On a parts trolley, one of these lies along each side and joins the frame to the removable top. Datum: the middle between the two uprights, on their centreline; +y is the end that docks first.

- Below: two steel uprights, 40 mm wide and 60 long, at y ±122, welded on.
- Also welded below: a crossbar between the two sides, 10 mm thick, centred at y 421. When the trolley docks it brings up to 1.8 kN to each side, in -y, 25 mm below this part's underside.
- Above: a 5 mm top, held by six M8 screws 16 mm long, at (0, ±122), (16, 210), (16, 187), (16, -187) and (16, -210).
- Share of the parts: 100 N, at worst at the docking end.
- 160 a year.

The top needs a flat seat and threads, and the crossbar needs something to hang from well behind the rear upright. A plain flat bar does both. It is laser-cut from 10 mm S235, 60 mm wide and 649 long, from y -225 to 424, with 5 mm corners.

Ten millimetres gives the M8 screws 1.25 diameters of thread. The threads go right through, and the two over the uprights let the screw tips end in the hollow tube.

The docking knock acts 30 mm below the bar's middle: 1,800 x 30 / (60 x 10² / 6) = 54 MPa. The parts' weight, at the end of a 272 mm overhang, adds 27. Beside a screw hole, where 52 mm of width is left, the sum is about 90 MPa, against a yield of 235.

The model, in CadQuery:

```python
"""Trolley bearer."""

import cadquery as cq

TRACK = 232  # from the middle to each side frame
BEARER_W, BEARER_T, BEARER_Y = 60, 10, (-315, 334)
CART_SCREWS = [(s * x, y) for s in (1, -1) for x, y in ((248, 120), (248, 97), (232, 32), (232, -212), (248, -277), (248, -300))]


def bearer_holes():
    return [(x - TRACK, y) for x, y in CART_SCREWS if x > 0]


def make_bearer():
    """Carries the trolley's top. y = 0 lies 90 mm from the brief's datum, toward the docking end; z = 0 is at half thickness."""
    return (
        cq.Workplane("XY", origin=(0, BEARER_Y[0], 0))
        .box(BEARER_W, BEARER_Y[1] - BEARER_Y[0], BEARER_T, centered=(True, False, True))
        .edges("|Z")
        .fillet(5)
        .faces(">Z")
        .workplane(origin=(0, 0, 0))
        .pushPoints(bearer_holes())
        .hole(8)
    )


result = make_bearer()
```
